- Turns with a motor shaft. It carries the magnet ring that a chip on a circuit board reads, and a small bearing that steadies a tube inside the shaft.
- Datum: the shaft's end face, z = 0, positive toward the board.
- Shaft: 24 mm outside, with a flat 11.3 mm from the axis.
- Bearing 17 × 23 × 4 mm; its outer ring rests on a shim on the shaft's end, 0.1 to 0.9 mm thick, nominally 0.5.
- Magnet ring 34.4 × 19.6 × 1.5 mm, its back at z = 5.7; the board lies at z = 8.5.
- Brake: fixed body 64 mm outside, 29 mm inside, top at z = −4.5. Its disc ends at z = −10.5 and needs 1 mm of float.
- 3,600 rpm; the ring's angle must return after repair.
- 1,800 a year.

Loads are slight, so it is turned from 6061. What counts is that the ring runs true and sits at the right height.

The hub slides 9.1 mm onto the shaft. Its lower part is 28 mm across and dips into the brake's bore with 0.5 mm to spare, ending 1.4 mm above the brake's disc. A 0.1 mm shim lowers the hub by 0.4 mm and so still leaves the disc its 1 mm of float; a hub that ended at z = −9.5 would leave it only 0.6 mm. Above the brake the hub widens to 32 mm, which gives two M2.5 set screws 4 mm of thread. One bears on the shaft's flat, so the hub goes back at the same angle. Both screws stand 1.8 mm below the shaft's end, which suits the thickest shim too: 0.9 mm lifts the hub by 0.4 mm, and the screw on the flat still stays 0.15 mm below the shim. At 1.5 mm it would run 0.15 mm into the shim's edge before it seats.

The bearing is pressed in against a 1.2 mm lip, and the magnet ring is bonded to the other side of that lip. Height therefore runs from shaft to shim to bearing to lip to ring, and choosing the shim sets the gap to the chip. A low rim, 36 mm outside, centres the ring and stays 0.3 mm below its face.

The model, in build123d:

```python
"""Large encoder hub. The shaft's end face, the brief's datum, lies at z = 121.5 here; the way up is the same."""

import math
from collections import namedtuple
from types import SimpleNamespace as Sizes
from build123d import *

PRESS = 0.005
GLUE = 0.03
LEAD_IN = 0.5
Screws = namedtuple("Screws", "d length r count start seat mirrored", defaults=[False])
Race = namedtuple("Race", "name bore outside width")
LARGE_SEAM = Sizes(name="Large", dowels="Large", r=59.5, bore=49, inside=42.5, length=16, count=24, dowel=4, dowel_length=10, dowel_r=53.5, o_ring=(92, 2, 2.65))
BOARD_THICK = 1.6
HARNESS_PLUG = (10.2, 10, 5.2)
RING_THICK = 1.5
RING_GAP = 1.3
HUB_SCREW = (2.5, 4)
SHIM = 0.5
LARGE = Sizes(
    name="Large", seam=LARGE_SEAM, out=72, branch=74, wall=4.5, rim=39.5, slant=25, blend=(66.5, 64, 85),
    barrel=[(-72, 59.3, 2), (-40, 61.3, 2), (-8, 62.5, 2), (20, 61.8, 2.02), (45, 59.3, 2.16), (62, 56.2, 2.36), (75, 53, 2.6)],
    cap_top=[], crown=(80, 43, 76, 37.6, 3, 35), cap_line=None, boss=10, cap_screw=12,
    # The drive, in heights from this program's z = 0
    # Gear unit, motor and brake are sized after catalogue ones, with flanges and holes as ordered for this housing
    plate=(4, 11, 12), hub=41, pilot=12, tube_boss=25, washer=(0.4, 0.8, 1.6),
    ring=(42.5, 28), gear_r=46, gear_flange=(55, 25), ledge=36, spline=(32, 43, 53), spline_pilot=33.5, cup_boss=20,
    tube=(7, 8.5, 8.5, 8.95), tube_end=138.5, tube_seal=Race("seal", 18, 24, 3), guide=Sizes(deck=14, rim=23, slope=30, tie=19.5),
    shaft_bore=10, cam_pilot=14, shaft_flange=(22, 56.5), front_at=63, rotor_seat=13, rear_at=92, nut=14.3, tail=12, shaft_end=121.5, flat=0.7,
    front=Race("6806", 30, 42, 7), rear=Race("6805", 25, 37, 7), steady=Race("6703", 17, 23, 4), seal=Race("seal", 33, 40, 4), retainer=31, boss_ring=21,
    stator=(25, 40, 76, 92), winding=4, casing_end=98, cover_hub=22, lead_r=35.5, lead_d=1.8, notch=8,
    brake=(32, 117), magnet=(9.8, 17.2), sensor_r=13.48, board=Sizes(r=51, hole=9, flat=42, at=130, plugs=34, motor=47.6, brake=(-44, 0)), brake_lead=180,
    post=Sizes(d=3, r=36, flats=5.5, stud=5), standoff=Sizes(d=3, flats=5.5, stud=10), power_plug=("Harness plug", HARNESS_PLUG),
    flange_screws=Screws(6, 16, 26, 8, 0, 4), mount_screws=Screws(4, 16, 51, 16, 11.25, 17), spline_screws=Screws(4, 12, 38.5, 12, 15, 48.5),
    casing_screws=Screws(3, 55, 43, 2, 30, 102, True), shaft_screws=Screws(3, 12, 18.5, 4, 45, 44), retainer_screws=Screws(3, 10, 27, 3, 90, 57),
    cover_screws=Screws(3, 10, 43, 2, 90, 102), brake_screws=Screws(3, 16, 28, 3, 90, 114), board_screws=Screws(3, 6, 43, 2, 60, 131.6, True),
    wire=2.2, ratio=120, rated=140, peak=217, speed=180,
    gear="strain wave reducer unit, size 25, 120:1, with sealed crossed roller output bearing on a pitch circle of 85, 258 N m tilting", gear_grams=(620, 600, 250, 90, 180),
    motor="frameless servo motor 80 x 16, 48 V, 1.5 N m, 12 A, with winding thermistor", motor_grams=(480, 185),
    brake_name="spring-applied brake 64 x 15, 2 N m, 24 V 7 W", brake_grams=(260, 35))


def bevelled(profile):
    """The corners of a turned profile of (radius, height) points; a third number chamfers that corner."""
    points = []
    for before, corner, after in zip(profile[-1:] + profile, profile, profile[1:] + profile[:1]):
        for other in (before, after) if len(corner) > 2 else ():
            share = corner[2] / math.dist(corner[:2], other[:2])
            points.append(tuple(c + (o - c) * share for c, o in zip(corner[:2], other)))
        if len(corner) == 2:
            points.append(corner)
    return points


def section(profile):
    return Face(Wire.make_polygon([(r, 0, z) for r, z in bevelled(profile)]))


def turned(profile):
    with BuildPart() as part:
        revolve(section(profile), Axis.Z)
    return part.part


def ring(inner, outer, low, high):
    return [(inner, low), (outer, low), (outer, high), (inner, high)]


def cut_at(tool, places):
    with Locations(*places):
        add(tool, mode=Mode.SUBTRACT, clean=False)


def bore(d, low, high):
    return turned(ring(0, d / 2, low, high))


def ring_seats(j):
    """The heights of the hubs' faces for the motor's and the output's magnet ring."""
    return j.board.at - RING_GAP - RING_THICK, j.board.at + BOARD_THICK + RING_GAP + RING_THICK


def steady_at(j):
    return j.shaft_end + SHIM


def encoder_hub_profile(j):
    """Its lower end leaves the brake's disc 1 of float even with a shim of 0.1."""
    start, collar, shelf = brake_disc_hub(j)[1] + 1.4, j.brake[1] + 0.6, ring_seats(j)[0]
    seat, lip, stop = j.steady.outside / 2 - PRESS, (j.steady.bore + j.steady.outside) / 4 + 0.3, steady_at(j) + j.steady.width
    pilot, rim, outside = j.magnet[1] + GLUE, j.magnet[1] + 0.8, j.tail + HUB_SCREW[1]
    return [(j.tail, start, 0.3), (j.tail + 2, start), (j.tail + 2, collar), (outside, collar), (outside, shelf - 2), (rim, shelf - 2), (rim, shelf + 1.2),
            (pilot, shelf + 1.2, 0.3), (pilot, shelf), (lip, shelf), (lip, stop), (seat, stop), (seat, steady_at(j) + LEAD_IN), (j.tail, steady_at(j))]


def radial(angle, r, z):
    """A place whose z points away from the axis."""
    return Rot(0, 0, angle) * Pos(r, 0, z) * Rot(0, 90, 0)


def encoder_hub_screws(j, flat=0):
    """Where the threads begin; with flat, where the set screws end, of which the first bears on the shaft's flat.
    They stay below the shaft's end even with a shim of 0.9."""
    return [radial(angle, j.tail + HUB_SCREW[1] - sunk, j.shaft_end - 1.8) for angle, sunk in ((0, flat), (270, 0))]


def brake_disc_hub(j):
    """Where the disc's hub begins and ends; it slides on the shaft's flat, 1 above the ring nut, so that both faces of the lining brake."""
    return j.cover_screws.seat + 1, j.cover_screws.seat + 9


j = LARGE

with BuildPart() as hub:
    revolve(section(encoder_hub_profile(j)), Axis.Z)
    cut_at(bore(HUB_SCREW[0], -HUB_SCREW[1] - 1, 0), encoder_hub_screws(j))

result = hub.part
```
